Every upper tier of the battery tower must be earthed before its power contacts touch. One pin in the floor plug does that, and it is the last to part when the tier is lifted. Measure downward from the top face of the plastic plug body, which is moulded round the first 11 mm. With the tier seated, the mouth of the earth socket lies at 15.7 mm. Its bore is 6.2 mm wide and 18 mm deep, with a contact band for a 6 mm pin. The power pins end at 29 mm, and earth has to lead them by at least 3 mm. Above the body, a 10 mm² earth cable arrives with an M5 ring and an M5 x 10 screw. Neighbouring contacts are 24 mm away. The pin carries current only in a fault. Air may be damp, -10 to +50 °C. Five modules and the control unit need one each: 120,000 a year.

Length is what makes this pin do its job. It ends 32 mm below the body's top face, 3 mm beyond the power pins, and so makes first and breaks last. Seated, it overlaps the socket by 16.3 mm and stops 1.7 mm short of the bore's bottom.

I head it cold from ETP copper, which forms easily and wastes little at 120,000 a year. It is then knurled, grooved, tapped and silver plated, so the contact stays good in damp air.

The band sets the diameter of 6 mm. That is 28 mm² of copper, well above the 10 mm² of the cable. The last 2 mm taper to 4 mm, to find the bore.

Inside the body the pin is 10 mm thick, with a groove 3 mm wide that the plastic fills, so neither mating nor a pull on the cable can shift it. A knurl on this thick part, which the model leaves out, keeps the pin from turning as the screw is tightened. A 13 mm collar on top seats the cable's ring. The M5 thread is 10 mm deep and runs down into the thick part.

The part in OpenSCAD (millimetres):

```openscad
// Earth pin.

$fn = 96;

PITCH = 0.8;  // M5, coarse
DRILL_POINT = 0.3;  // of the diameter
SEAT_D = 10;
SEAT_L = 11;
COLLAR_D = 13;
WAIST_D = 8.4;
WAIST = [2, 5];
PIN_D = 6;
PIN_L = 18;
EARTH_LEAD = 3;
PIN_TAIL = 7;
TAIL_THREAD = 10;
TAIL_DRILL = 12;
eps = 0.01;

// A hole from z0 up to z1, with the drill's point beyond.
module drilled(d, z0, z1) {
    rotate_extrude()
        polygon([[0, z0 - eps], [d / 2, z0 - eps], [d / 2, z1], [0, z1 + DRILL_POINT * d]]);
}

// The collar, the seat and the pin of a contact; z = 0 is the collar's shoulder,
// which lies on the plug body's top face. It is drawn tip up: as fitted, z runs downward.
// The seat gets a knurl, not drawn here, against the torque of the contact's screw.
// Its groove is filled by the body's plastic, which locks it against mating and pulling.
module contact(length, tail) {
    collar = COLLAR_D / 2;
    seat = SEAT_D / 2;
    waist = WAIST_D / 2;
    r = PIN_D / 2;
    tip = SEAT_L + length;
    rotate_extrude()
        polygon([
            [0, -tail], [collar - 0.4, -tail], [collar, 0.4 - tail], [collar, 0],
            [seat + 0.5, 0], [seat, 0.5],
            [seat, WAIST[0]], [waist, WAIST[0]], [waist, WAIST[1]], [seat, WAIST[1]],
            [seat, SEAT_L], [r, SEAT_L], [r, tip - 2], [r - 1, tip], [0, tip]
        ]);
}

// A contact with the thread M5 for a cable's lug in its tail.
module tapped_contact(length, tail) {
    difference() {
        contact(length, tail);
        translate([0, 0, -tail - eps])
            cylinder(d = 5, h = TAIL_THREAD + eps);
        drilled(5 - PITCH, -tail, -tail + TAIL_DRILL);
    }
}

// Longer, so that it mates first.
module earth_pin() {
    tapped_contact(PIN_L + EARTH_LEAD, PIN_TAIL);
}

earth_pin();
```
